- Ring inside a fire nozzle. It guides the sliding sleeve that changes jet to fog, and holds that sleeve's motor.
- Datum: front end of the shroud, a stainless steel tube of 88.9 mm with 85.9 bore; forward positive.
- Barrel: 48.3 mm, passes through the middle.
- Nozzle tip: bronze, 55.8 mm outside; it screws onto the barrel and clamps this ring on the shroud, its back face at 24.
- Sleeve: bore 89.5 mm, slides 20 mm. Its inner step comes back to 36. It runs on a PTFE strip, 4 × 1.55 mm.
- Guide: an M5 screw in the sleeve, opposite the motor, reaches in to 42 mm radius; centre at 7 to 27. It also ends the stroke.
- Motor: nose M10 × 1, 10 mm long, 34 mm off the axis, face at −5; its M5 screw runs forward.
- Force 200 N, peak 300.
- Wet and gritty.
- 20 a year.

The tip clamps this ring against the shroud, so it needs two good seats. At the back, an 85 mm spigot enters the shroud and a shoulder rests on its end. At the front, a 55.85 mm counterbore, 11.5 mm deep, centres the tip. I turn that seat in one chucking with the outside, because the sleeve must run true to the tip.

The outside is 88.9 mm, flush with the shroud and 0.3 mm inside the sleeve. A groove near the front holds the PTFE strip, which stands 0.2 mm proud, so the sleeve's bore never touches metal here.

A slot 5.2 mm wide and 25.2 mm long takes the 5 mm guide screw. It stops the sleeve from turning, and each of its ends stops the sleeve 0.1 mm past its 20 mm of stroke. For the back end to do so, this ring's front face lies at 35.5: at 36, the sleeve's step would land on it 0.1 mm before the screw gets there. Now 0.4 mm stays between step and face at the stop, and 0.85 mm of metal in front of the strip's groove. The slot is 3.5 mm deep, which leaves 1 mm under the screw.

The motor screws into the back by its nose, and its lead screw passes through a 5.5 mm hole. With 300 N at most, 6061-T6 is strong enough and keeps weight off the nozzle's end. Bare, though, it would corrode in the wet between the stainless shroud and the bronze tip, and seize there. So the ring is anodised, 20 µm thick, with the M10 thread masked; that thread and both seats are greased when it is fitted. The coating narrows the counterbore by about 0.02 mm, so its 55.85 mm holds after anodising.

The part in build123d (millimetres):

```python
"""Sleeve carrier. z runs forward along the nozzle's axis; the front end of the shroud lies at z = 246."""

from build123d import *

PITCH = {3: 0.5, 4: 0.7, 5: 0.8, 6: 1, 8: 1.25, 10: 1.5}
CLEAR = {3: 3.4, 4: 4.5, 5: 5.5, 6: 6.6, 8: 9, 10: 11}
SLIP = 0.05
GROOVE_W = 3.15
NOZZLE_D = 88.9
SHROUD_WALL = 1.5
CARRIER_AT = 246
TIP_AT = 282  # the sleeve's inner step, when the sleeve is back
FACE_AT = TIP_AT - 0.5  # this ring's front face, clear of that step, so that the guide screw ends the stroke
TIP_D = 55.8
TIP_BACK = 270
STROKE = 20
GUIDE_AT = 253
SCREW_R = 34
SLEEVE_BORE, SKIRT_BORE = TIP_D + 0.6, NOZZLE_D + 0.6  # the sleeve's bores round the tip and round this ring, each with a gap of 0.3 all round
WEAR_RING = (4, 1.55)
RING_PLAY = 0.15
CARRIER_RING_AT = 276.5
SPIGOT_L = 5
DOWN = (Align.CENTER, Align.CENTER, Align.MAX)
X = Vector(1, 0, 0)
Z = Vector(0, 0, 1)
FLIP = Rot(180, 0, 0)


def frame(origin, z=Z, x=X):
    return Location(Plane(origin, x_dir=x, z_dir=z))


def lift(z):
    return Pos(0, 0, z)


def half_section(*points):
    """The section of a turned piece: its corners as (diameter, z) or (diameter, z, chamfer)."""
    plain = [Vector(p[0] / 2, p[1]) for p in points]
    outline = []
    for k, point in enumerate(points):
        neighbours = (plain[k - 1], plain[(k + 1) % len(plain)])
        outline += [plain[k] + (n - plain[k]).normalized() * point[2] for n in neighbours] if len(point) > 2 else [plain[k]]
    with BuildSketch(Plane.XZ) as section:
        with BuildLine():
            Polyline(*outline, close=True)
        make_face()
    return section.sketch


def groove(diameter, floor, z, width=GROOVE_W):
    """Four corners of a half section, with z rising."""
    return (diameter, z), (floor, z), (floor, z + width), (diameter, z + width)


def drill(face, spots, diameter, depth):
    """Holes down from a face of the piece being built."""
    with Locations(*[face * Pos(*spot) for spot in spots]):
        Cylinder(diameter / 2, depth, align=DOWN, mode=Mode.SUBTRACT)


def tap(face, spots, size, depth, pitch=None):
    """Blind threads, with the tap drill three pitches deeper."""
    pitch = pitch or PITCH[size]
    drill(face, spots, size, depth)
    drill(face, spots, size - pitch, depth + 3 * pitch)


def key_seat(face, length, width, depth):
    with BuildSketch(Plane(face)) as seat:
        SlotOverall(length, width)
    extrude(seat.sketch, amount=-depth, mode=Mode.SUBTRACT)


SHROUD_SEAT = NOZZLE_D - 2 * SHROUD_WALL - 0.9
CARRIER_BORE = 49.5
GUIDE_W = 5.2
MOTOR_NOSE = 10
TIP_RING, CARRIER_RING = (bore - RING_PLAY - 2 * WEAR_RING[1] for bore in (SLEEVE_BORE, SKIRT_BORE))  # the floors of their grooves
RING_GROOVE = WEAR_RING[0] + 0.15

back = CARRIER_AT - SPIGOT_L
with BuildPart() as carrier:
    revolve(half_section((CARRIER_BORE, back, 0.5), (SHROUD_SEAT, back, 0.5), (SHROUD_SEAT, CARRIER_AT), (NOZZLE_D, CARRIER_AT), *groove(NOZZLE_D, CARRIER_RING, CARRIER_RING_AT, RING_GROOVE), (NOZZLE_D, FACE_AT, 0.3),
                         (TIP_D + SLIP, FACE_AT, 0.5), (TIP_D + SLIP, TIP_BACK), (CARRIER_BORE, TIP_BACK)), Axis.Z)
    drill(lift(FACE_AT), [(SCREW_R, 0)], CLEAR[5], FACE_AT - back)
    tap(lift(back) * FLIP, [(SCREW_R, 0)], 10, MOTOR_NOSE + 2, pitch=1)  # masked when the ring is anodised
    key_seat(frame((-NOZZLE_D / 2, 0, GUIDE_AT + STROKE / 2), z=-X, x=Z), STROKE + GUIDE_W, GUIDE_W, 3.5)  # guides the sleeve and ends its stroke

result = carrier.part
```
